One upright plate has to carry the bearings and studs of a coil winder's head, parallel to each other, in a dry workshop. As y/z in mm, rearward from the cabinet's front edge and up from the deck, it holds bearing barrels with 20 mm spigots at 296.2/169.5 and 321.0/137.8 and a 26 mm one at 343.0/180.5, whose gears mesh at 48 centres, release bushes with 14 mm spigots at 261.9/159.0, roller studs at 260/201, 302.4/105.1 and 281/74, a guide plate's supports at 272/136, 295/126 and 270/105, and posts for a wire pulley, a belt arm and a support bar at 267/231, 337.8/69.0 and 382/165. A pedestal supports it at z 6 from y 346 to 412, a shelf lies on it at z 228.1 from y 342.5 to 434, wire guides, guards and cable clips also fix to it, and the machine may hang from its top edge (55 kg × 9.81 = 540 N); 200 a year.

Gears at 48 mm centres and the rollers beside them need parallel axes in fixed places. The part is therefore cut from 19.05 mm S235 plate with stock left on its two seats and its top edge, and these and the bores for barrels, bushes and studs are machined in one set-up.

The barrels' bores run straight through, so their spigots can be bonded over the full 19 mm and no press fit closes the bearing seats. The studs and the posts for pulley, arm and bar get M8 threads through the plate, 2.4 diameters long. A roller's stud can be screwed in or out until its groove lines up, and then locked.

The outline follows the seats. It narrows to the foot, steps down to 228.1 behind y 338 for the shelf, and rises to 260 in front to carry the wire pulley. An M8 thread in that top edge takes an eye bolt: 540 N on 36.6 mm² is 15 N/mm². The edge runs parallel to the deck, and so square to the thread, for the eye bolt's 20 mm collar to seat on. The sling's other leg, round the console's post, pulls the eye aslant: on an edge that fell only 4 mm over its 88 mm, or 2.6°, the collar would gape 0.9 mm at one side and the shank would bend. The thread is 16 mm deep for the bolt's 13. Three M8 bolts, their heads sunk 8.5 mm, hold the plate to the pedestal. It is blackened.

The part in FreeCAD (millimetres):

```python
"""Head plate. Its x and y are the brief's y and z; its z runs to the machine's right, from -92.05 to -73, with 0 at the deck's middle."""

import math
import FreeCAD as App
import Part
from FreeCAD import Vector


def polar(length, angle, start=(0, 0)):
    return (start[0] + length * math.cos(math.radians(angle)), start[1] + length * math.sin(math.radians(angle)))


def grid(xs, ys):
    return [(x, y) for y in ys for x in xs]


FLAT_8 = 7.94
FLAT_19 = 19.05
BRIGHT_8 = 7.94
EDGE = 0.3
CLEAR = {3: 3.4, 4: 4.5, 5: 5.5, 6: 6.6, 8: 9, 10: 11}
PITCH = {3: 0.5, 4: 0.7, 5: 0.8, 6: 1, 8: 1.25, 10: 1.5}
SNUG = {4: 4.3, 5: 5.2, 6: 6.1}  # holes that a screw locates
COUNTERBORE = {4: 7.5, 5: 9.5, 8: 15}
CORE_HOLE = {3: 2.5, 4: 3.3, 5: 4.2, 6: 5, 8: 6.8, 10: 8.5}
POINT = 0.3  # height of a drill's point, in diameters
RING = (286, 136)
RING_BORE = 90
PLATE_R, PLATE_T = -73, FLAT_19
PLATE_L = PLATE_R - PLATE_T
PEDESTAL_Y = (346, 412)
PEDESTAL_SOLE = 6
PLATE_BOLTS, PLATE_BOLT_SUNK = [(358, 38), (379, 20), (400, 38)], 8.5
SHELF_TOP = 236
SHELF_T = FLAT_8
SHELF_Y = (287, 434)
SHELF_Z = SHELF_TOP - SHELF_T
PLATE_FRONT, PLATE_REAR, PLATE_TOP, PLATE_STEP = 250, 490, 260, 338
PLATE_OUTLINE = [(PLATE_FRONT, 60), (300, 56), (PEDESTAL_Y[0], PEDESTAL_SOLE), (430, PEDESTAL_SOLE), (PLATE_REAR, 70), (PLATE_REAR, 195), (SHELF_Y[1], SHELF_Z),
                 (PLATE_STEP, SHELF_Z), (PLATE_STEP, PLATE_TOP), (PLATE_FRONT, PLATE_TOP)]  # the top edge is square to the eye bolt, whose collar seats on it
SLING_AT, SLING_TAP = ((PLATE_L + PLATE_R) / 2, 274), 16  # takes an M8 eye bolt, DIN 580; the sling's other leg goes round the console's post
SHELF_SCREWS = grid(((PLATE_L + PLATE_R) / 2,), (350, 385, 420))  # the deck's x, y
CHEEK_POST = (293, 203)
ROLLER_D = 20
RELEASE_ROLLER_D = 16
ROLLER_R = (RING_BORE - ROLLER_D) / 2
DRIVE_ANGLE, DRIVE_SPREAD = 38, 35
DRIVEN = [polar(ROLLER_R, DRIVE_ANGLE + s * DRIVE_SPREAD, RING) for s in (1, -1)]
LOW_ROLLER_ANGLE = -62  # the three fixed rollers lie within 135 degrees, so that only the release roller keeps the ring on them
LOW_ROLLER = polar(ROLLER_R, LOW_ROLLER_ANGLE, RING)
GUIDE_STUD = (270, 105)
RELEASE_ROLLER = polar((RING_BORE - RELEASE_ROLLER_D) / 2, 146, RING)
CRANK = 7
CRANK_ANGLE = 199
RELEASE = polar(-CRANK, CRANK_ANGLE, RELEASE_ROLLER)
MODULE = 1
GEAR_TEETH = 60
PINION_TEETH = 36
GEAR_SPAN = MODULE * (GEAR_TEETH + PINION_TEETH) / 2
INPUT = polar(polar(ROLLER_R, DRIVE_SPREAD)[0] + math.sqrt(GEAR_SPAN ** 2 - polar(ROLLER_R, DRIVE_SPREAD)[1] ** 2), DRIVE_ANGLE, RING)
ROLLER_BARREL = (24, 20)
INPUT_BARREL = (30, 26)
STUD_D = 8
TOP_IDLER = (260, 201)
LOW_IDLER = (281, 74)
STUDS = (TOP_IDLER, LOW_ROLLER, LOW_IDLER, GUIDE_STUD)  # screwed through the head plate until wheels and guide plate line up, then locked
TENSION_CLAMP_L = 57
TENSION_ANGLE = -5
TENSION_CLAMP = polar(TENSION_CLAMP_L, TENSION_ANGLE, LOW_IDLER)
RELEASE_SPIGOT = 14
GUIDE_POSTS = [(272, 136), (295, 126)]
GUIDE_SCREW_SUNK = 5
GUARD_POSTS = [(388, 195), (322, 40)]
PULLEY_GUARD = polar(1.5, DRIVE_ANGLE, INPUT)
PULLEY_GUARD_SCREWS = [polar(28, a, PULLEY_GUARD) for a in (45, 270)]
PLATE_CLIPS = [(408, 220), (438, 140), (468, 60)]
CLIP_TAP = 7
BAR = (382, 165)
GUIDE_PULLEY = (267, 231)
GUIDE_PULLEY_D = 35
KEEPER_D = BRIGHT_8
KEEPER_GAP = 0.1
KEEPER = polar((GUIDE_PULLEY_D + KEEPER_D) / 2 + KEEPER_GAP, 113, GUIDE_PULLEY)
LOADER = (255.5, 179)
LOADER_HOLE = 3.1

WORLD = App.Placement()


def drill(d, z0, z1, *spots):
    return [Part.makeCylinder(d / 2, z1 - z0, Vector(x, y, z0)) for x, y in spots]


def sink(points, face, floor, spots, frame):
    """Holes of one section, given as (diameter, depth) points from the level `face` toward the level `floor`."""
    profile = [Vector(0, 0, face)]
    profile += [Vector(d / 2, 0, face + math.copysign(depth, floor - face)) for d, depth in points]
    wire = Part.makePolygon(profile + profile[:1])
    tool = Part.Face(wire).revolve(Vector(0, 0, 0), Vector(0, 0, 1), 360)
    return [tool.transformed((frame * App.Placement(Vector(x, y, 0), App.Rotation())).toMatrix()) for x, y in spots]


def bored(d, face, floor, *spots, lead=EDGE):
    """A seat, or a plain or tapped through hole, with a lead-in at the face."""
    depth = abs(floor - face)
    return sink([(d + 2 * lead, 0), (d, lead), (d, depth), (0, depth)], face, floor, spots, WORLD)


def through(d, z0, z1, *spots, lead=EDGE):
    """A bore with a lead-in at each end."""
    return sink([(d + 2 * lead, 0), (d, lead), (d, z1 - z0 - lead), (d + 2 * lead, z1 - z0), (0, z1 - z0)], z0, z1, spots, WORLD)


def blind_tap(d, face, floor, *spots, frame=WORLD, lead=0.2, pitches=2):
    """The core hole runs that many pitches past the tap."""
    depth = abs(floor - face)
    pilot, run_out = CORE_HOLE[d], pitches * PITCH[d]
    mouth = [(d + 2 * lead, 0)] if lead else []
    return sink([*mouth, (d, lead), (d, depth), (pilot, depth), (pilot, depth + run_out), (0, depth + run_out + POINT * pilot)], face, floor, spots, frame)


ON_HEAD = App.Placement(Vector(0, 0, 0), App.Rotation(Vector(1, 1, 1), -120))  # turns the deck's x (right), y (rearward) and z (up) into this program's z, x and y


def make_head_plate():
    corners = [Vector(x, y, PLATE_L) for x, y in PLATE_OUTLINE]
    plate = Part.Face(Part.makePolygon(corners + corners[:1])).extrude(Vector(0, 0, PLATE_T))
    plate = plate.makeFillet(4, [e for e in plate.Edges if e.BoundBox.ZLength > PLATE_T / 2])
    plate = plate.cut(bored(ROLLER_BARREL[1], PLATE_R, PLATE_L, *DRIVEN, lead=0.5))
    plate = plate.cut(bored(INPUT_BARREL[1], PLATE_R, PLATE_L, INPUT, lead=0.5))
    plate = plate.cut(through(RELEASE_SPIGOT, PLATE_L, PLATE_R, RELEASE, lead=0.5))
    for d, spots in ((CLEAR[8], PLATE_BOLTS), (CLEAR[5], [KEEPER]), (STUD_D, [*STUDS, BAR, GUIDE_PULLEY, TENSION_CLAMP]), (5, [CHEEK_POST]),
                     (SNUG[4], GUIDE_POSTS), (LOADER_HOLE, [LOADER])):
        plate = plate.cut(bored(d, PLATE_R, PLATE_L, *spots))
    plate = plate.cut(through(5, PLATE_L, PLATE_R, *GUARD_POSTS))
    plate = plate.cut(drill(COUNTERBORE[8], PLATE_L, PLATE_L + PLATE_BOLT_SUNK, *PLATE_BOLTS))
    plate = plate.cut(drill(COUNTERBORE[4], PLATE_L, PLATE_L + GUIDE_SCREW_SUNK, *GUIDE_POSTS))
    plate = plate.cut(blind_tap(4, PLATE_L, PLATE_L + CLIP_TAP, *PLATE_CLIPS))
    plate = plate.cut(blind_tap(4, PLATE_R, PLATE_R - CLIP_TAP, *PULLEY_GUARD_SCREWS))
    plate = plate.cut(blind_tap(5, SHELF_Z, SHELF_Z - 10, *SHELF_SCREWS, frame=ON_HEAD))
    plate = plate.cut(blind_tap(8, PLATE_TOP, PLATE_TOP - SLING_TAP, SLING_AT, frame=ON_HEAD, lead=0))
    return plate.cut(Part.makeCylinder(3 / 2, LOADER[0] - PLATE_FRONT, Vector(PLATE_FRONT, LOADER[1], PLATE_R - PLATE_T / 2), Vector(1, 0, 0)))


result = make_head_plate()
Part.show(result)
```
